Lower end of an air-switched magnetic gripper; sizes in mm, z from the sheet, front toward -y. Magnets, x ±11.8 and y -10.75 to 14.1, stop at z 1.7 and rise 28.5; each 0.1 of wall below costs 13 N of pull. A cylinder tube, bore 32, seats at z 45.5 over a 30x1 O-ring and a 2.5x6 pin at (-17, -10). The piston, 31.7 across, must land softly at z 48, and a loose 26.2 ring at z 43.1. Four M4 screws on a 29 square end at z 35. The front takes a G1/8 stud, 8 long, at z 36. All four faces, 40.5 apart, take M4 pairs at z 15.8, 12 apart. A soft cup, bore 36, bead 0.5 at z 5.5 to 7.5, snaps on; its 32.2 window, 24.4 across flats, shows metal at z 0.6. Air 0.6 MPa each cycle, 0.9 proof; 1,500 yearly.

The wall under the magnets must be thin and non-magnetic, yet bear air at every cycle. I take 6061-T6 bar, turned, then milled and anodised, with the floor in one piece. At 0.9 mm, with an R3 root, the 18.2 mm wide flat sees about 0.31 x 0.6 x 18.2²/0.9² = 76 MPa.

The cavity is 24.2 mm wide with flat sides and front, and round at the rear. The flats keep the magnets from turning, and the front one leaves metal for the port. Only 5 mm of the port is threaded; a 12 mm wide run-out behind it takes the stud's end and leaves 1 mm of wall. A 1 mm throttle there slows the piston's landing.

The M4 holes in the left and right faces end 0.95 mm from the cavity, and the point of a 3.3 mm drill is 1 mm long: drilled to full depth, they would leak. So I have them drilled 6 mm deep and their ends milled flat at 7.2 mm, which keeps the 0.95 mm whole. The rear pair, 5.7 mm deep, are milled flat too: a drill's point would leave only 0.4 mm before the cavity's round.

The 31.9 mm spigot carries the O-ring, and its end is the piston's stop. A notch 0.3 mm deep lets air reach the piston's rim. Inside, a 26.6 mm bore leaves ledges beside the cavity for the loose ring.

The part in FreeCAD (millimetres):

```python
"""Base. Port block, neck, flange and nose in one piece, closed by a thin floor."""

import math

import FreeCAD as App
import Part
from FreeCAD import Vector

M4 = (4, 0.7, 3.3)
G1_8 = (9.73, 0.907, 8.8)  # ISO 228 G1/8
MOUTH = 0.1  # countersink beyond a thread's major diameter, a side
LEAD_IN = 0.3
SOFT_LEAD_IN = 0.5  # where the soft cup is pushed on
WIDTH = 40.5
CORNER_D = 52.2
TREAD_H = 0.6
RING_H = 9.3
COLLAR_D, COLLAR_H = 38.7, 1.5
FLANGE_H = 10
NECK_D, NECK_H, NECK_R = 36, 6, 1.5
BLOCK_H = 18.7
SEAM_EDGE = 0.2
FLANGE_Z = RING_H + COLLAR_H
NECK_Z = FLANGE_Z + FLANGE_H
BLOCK_Z = NECK_Z + NECK_H
BARREL_Z = BLOCK_Z + BLOCK_H
PAD_D, PAD_W = 32, 24.2  # metal contact face, round with two flats
PAD_H = 1.5
NOSE_D = 36
NOSE_Z = TREAD_H + PAD_H
BEAD_Z, BEAD_W, BEAD_H = 5.5, 2, 0.5  # the soft cup's bead and its groove
FLOOR_T, FLOOR_R = 0.9, 3  # the wide root keeps the floor under its pulsating strength
FLOOR_Z = TREAD_H + FLOOR_T
CAVITY_D, CAVITY_W, CAVITY_R = 28.8, 24.2, 5.5  # round at the rear; flats at the sides and behind the port key the magnets
BORE = 32
SPIGOT_D, SPIGOT_H, SPIGOT_LAND = 31.9, 2.5, 0.5  # the land lies between shoulder and groove
STOP_Z = BARREL_Z + SPIGOT_H  # the end of the base's spigot is the piston's hard stop
VENT_W, VENT_H = 4, 0.3  # a notch across that stop lets air to the piston's rim
STATIC_CORD, STATIC_GROOVE_W, STATIC_SQUEEZE = 1, 1.3, 0.2
STATIC_ROOT_D = BORE - 2 * (STATIC_CORD - STATIC_SQUEEZE)
DOWEL_D, DOWEL_L, DOWEL_X, DOWEL_Y = 2.5, 6, -17, -10  # an ISO 2338 pin, so that the cylinder tube fits one way only
DOWEL_DRILL = 2.3
DOWEL_DEPTH = 3.6
TIE_PITCH = 29
TIE_THREAD, TIE_DRILL = 12, 14.5
TIE_POINTS = [(i * TIE_PITCH / 2, j * TIE_PITCH / 2) for i, j in ((1, 1), (-1, 1), (-1, -1), (1, -1))]
RELEASE_Z = 36
RELEASE_THREAD = 5
RUN_OUT_D, RUN_OUT_W = 12, 3.2  # the tap's lead runs out in it, and ISO 16030 and ISO 1179 studs, to 8 long, seat clear of its floor
RELEASE_DEPTH = RELEASE_THREAD + RUN_OUT_W
PORT_WALL = 1  # between that floor and the cavity
CAVITY_FRONT = WIDTH / 2 - RELEASE_DEPTH - PORT_WALL
RELEASE_THROTTLE_X, RELEASE_THROTTLE_Z, THROTTLE_MOUTH_D = 1.8, 1, 2  # from the middle of the port
RELEASE_THROTTLE_D, THROTTLE_CONE = 1, 118  # holds the piston's landing under 0.6 m/s
PAIR_PITCH = 12
FLANGE_ROW_Z = FLANGE_Z + FLANGE_H / 2
FLANGE_THREAD, FLANGE_DRILL = 6, 7.2  # in the flange's sides; ends milled flat, as a drill's point would break into the cavity
FRONT_THREAD, FRONT_DRILL = 4.5, 5.7  # in its front and rear; the rear pair's ends are milled flat too
BOSS_H = 1
BUMPER_T = 3
BUMPER_SQUEEZE = 0.6
SEAT_RING_D, SEAT_RING_T = 26.2, 1.5  # lands on ledges at both sides and the front of the cavity
SEAT_PLAY = 0.4
HUB_H = SEAT_RING_T + BUMPER_T
HEAD_Z = HUB_H + BOSS_H
SEAT_D, SEAT_DEPTH = SEAT_RING_D + SEAT_PLAY, HEAD_Z - BUMPER_SQUEEZE
BASE_STEPS = [(SEAT_D, 0, SEAT_DEPTH)]  # diameter, from, to


def at(x, y, z):
    """A placement that only moves."""
    return App.Placement(Vector(x, y, z), App.Rotation())


def side_plane(angle, z):
    """The middle of a side face of the housing at height z; angle 0 is the port face, 90 the right one."""
    turn = App.Placement(Vector(0, 0, 0), App.Rotation(Vector(0, 0, 1), angle))
    return turn * App.Placement(Vector(0, -WIDTH / 2, z), App.Rotation(Vector(1, 0, 0), 90))


def revolved(points):
    """A closed (radius, z) outline revolved about z."""
    corners = [Vector(x, 0, z) for x, z in points]
    face = Part.Face(Part.makePolygon(corners + corners[:1]))
    return face.revolve(Vector(0, 0, 0), Vector(0, 0, 1), 360)


def countersunk_hole(radius, mouth, depth, angle=90, drill=None, drilled=None):
    """A countersunk hole down from the origin, with a narrower drilled hole below it."""
    points = [(0, 0), (mouth, 0), (radius, -(mouth - radius) / math.tan(math.radians(angle / 2))), (radius, -depth)]
    if drilled:
        points += [(drill, -depth), (drill, -drilled), (0, -drilled)]
    else:
        points.append((0, -depth))
    return revolved(points)


def tapped_hole(thread, depth, drilled=None):
    """A countersunk tapped hole, with its tap drill's hole below it."""
    major, _, drill = thread
    return countersunk_hole(major / 2, major / 2 + MOUTH, depth, drill=drill / 2, drilled=drilled)


def dowel_seat():
    """A reamed hole for half a dowel, with the drill's hole below it."""
    return countersunk_hole(DOWEL_D / 2, DOWEL_D / 2 + LEAD_IN, DOWEL_L / 2, drill=DOWEL_DRILL / 2, drilled=DOWEL_DEPTH)


def cavity_outline():
    """The magnet cavity."""
    r, x, front = CAVITY_D / 2 - CAVITY_R, CAVITY_W / 2 - CAVITY_R, CAVITY_R - CAVITY_FRONT
    y = math.sqrt(r**2 - x**2)
    rear = Part.Arc(Vector(x, y, 0), Vector(0, r, 0), Vector(-x, y, 0)).toShape()
    flats = Part.makePolygon([Vector(-x, y, 0), Vector(-x, front, 0), Vector(x, front, 0), Vector(x, y, 0)])
    return Part.Face(Part.Wire([rear] + flats.Edges)).makeOffset2D(CAVITY_R)


def spigot_profile(z, way):
    """Outside of a spigot with its O-ring groove, from its shoulder at z to its tip."""
    r, root, groove_end = SPIGOT_D / 2, STATIC_ROOT_D / 2, SPIGOT_LAND + STATIC_GROOVE_W
    points = [(r, 0), (r, SPIGOT_LAND), (root, SPIGOT_LAND), (root, groove_end), (r, groove_end), (r, SPIGOT_H - LEAD_IN), (r - LEAD_IN, SPIGOT_H)]
    return [(x, z + way * h) for x, h in points]


def bore_profile(steps, z, way):
    """A stepped bore with a lead-in at each step, from its mouth at z to its last floor."""
    points = []
    for diameter, start, end in steps:
        points += [(diameter / 2 + LEAD_IN, start), (diameter / 2, start + LEAD_IN), (diameter / 2, end)]
    return [(x, z + way * h) for x, h in points]


nose, groove = NOSE_D / 2, NOSE_D / 2 - BEAD_H

# The square with turned corners that the base shares with the cylinder tube
block = Part.makeBox(WIDTH, WIDTH, BARREL_Z - FLANGE_Z, Vector(-WIDTH / 2, -WIDTH / 2, FLANGE_Z))
block = block.common(Part.makeCylinder(CORNER_D / 2, BARREL_Z - FLANGE_Z, Vector(0, 0, FLANGE_Z)))
block = block.makeChamfer(SEAM_EDGE, [e for e in block.Edges if e.CenterOfMass.z > BARREL_Z - 0.01])

# Neck
ring = Part.makeCylinder(WIDTH, NECK_H, Vector(0, 0, NECK_Z)).cut(Part.makeCylinder(NECK_D / 2, NECK_H, Vector(0, 0, NECK_Z)))
ring = ring.makeFillet(NECK_R, [e for e in ring.Edges if isinstance(e.Curve, Part.Circle) and abs(e.Curve.Radius - NECK_D / 2) < 0.01])
block = block.cut(ring)

# Collar, and the nose with the groove for the soft cup's bead
collar = revolved([(0, NOSE_Z), (nose - SOFT_LEAD_IN, NOSE_Z), (nose, NOSE_Z + SOFT_LEAD_IN), (nose, BEAD_Z), (groove, BEAD_Z), (groove, BEAD_Z + BEAD_W),
                   (nose, BEAD_Z + BEAD_W), (nose, RING_H), (COLLAR_D / 2, RING_H), (COLLAR_D / 2, FLANGE_Z), (0, FLANGE_Z)])

# Contact face
pad = Part.makeBox(PAD_W, WIDTH, PAD_H, Vector(-PAD_W / 2, -WIDTH / 2, TREAD_H))
pad = pad.common(Part.makeCylinder(PAD_D / 2, PAD_H, Vector(0, 0, TREAD_H)))
pad = pad.makeChamfer(LEAD_IN, [e for e in pad.Edges if e.CenterOfMass.z < TREAD_H + 0.01])

# Spigot with the seat ring's bore and the vent, and the magnet cavity
spigot = revolved([(0, BARREL_Z), *spigot_profile(BARREL_Z, 1), (0, STOP_Z)])
base = block.fuse(collar).fuse(pad).fuse(spigot).removeSplitter()
seat = revolved([(0, STOP_Z), *bore_profile(BASE_STEPS, STOP_Z, -1), (0, STOP_Z - SEAT_DEPTH)])
vent = Part.makeBox(VENT_W, WIDTH / 2, VENT_H, Vector(-VENT_W / 2, 0, STOP_Z - VENT_H))
cavity = cavity_outline().translated(Vector(0, 0, FLOOR_Z)).extrude(Vector(0, 0, STOP_Z))
cavity = cavity.makeFillet(FLOOR_R, [e for e in cavity.Edges if e.CenterOfMass.z < FLOOR_Z + 0.01])
cuts = [seat, vent, cavity]

port = side_plane(0, RELEASE_Z)
run_out = Part.makeCylinder(RUN_OUT_D / 2, RUN_OUT_W)
throttle = countersunk_hole(RELEASE_THROTTLE_D / 2, THROTTLE_MOUTH_D / 2, RELEASE_DEPTH, THROTTLE_CONE)
holes = [
    (tapped_hole(G1_8, RELEASE_THREAD), port),
    (run_out, port * at(0, 0, -RELEASE_DEPTH)),
    (throttle, port * at(RELEASE_THROTTLE_X, RELEASE_THROTTLE_Z, -RELEASE_DEPTH)),
]

# Dowel, tie screws and the flange's holes for side plates
holes.append((dowel_seat(), at(DOWEL_X, DOWEL_Y, BARREL_Z)))
for x, y in TIE_POINTS:
    holes.append((tapped_hole(M4, TIE_THREAD, TIE_DRILL), at(x, y, BARREL_Z)))
for x in (-PAIR_PITCH / 2, PAIR_PITCH / 2):
    for angle in (0, 180):
        holes.append((tapped_hole(M4, FRONT_THREAD, FRONT_DRILL), side_plane(angle, FLANGE_ROW_Z) * at(x, 0, 0)))
    for angle in (90, 270):
        holes.append((tapped_hole(M4, FLANGE_THREAD, FLANGE_DRILL), side_plane(angle, FLANGE_ROW_Z) * at(x, 0, 0)))

cuts += [hole.transformed(place.toMatrix()) for hole, place in holes]
for tool in cuts:
    base = base.cut(tool)

result = base.removeSplitter()
Part.show(result)
```
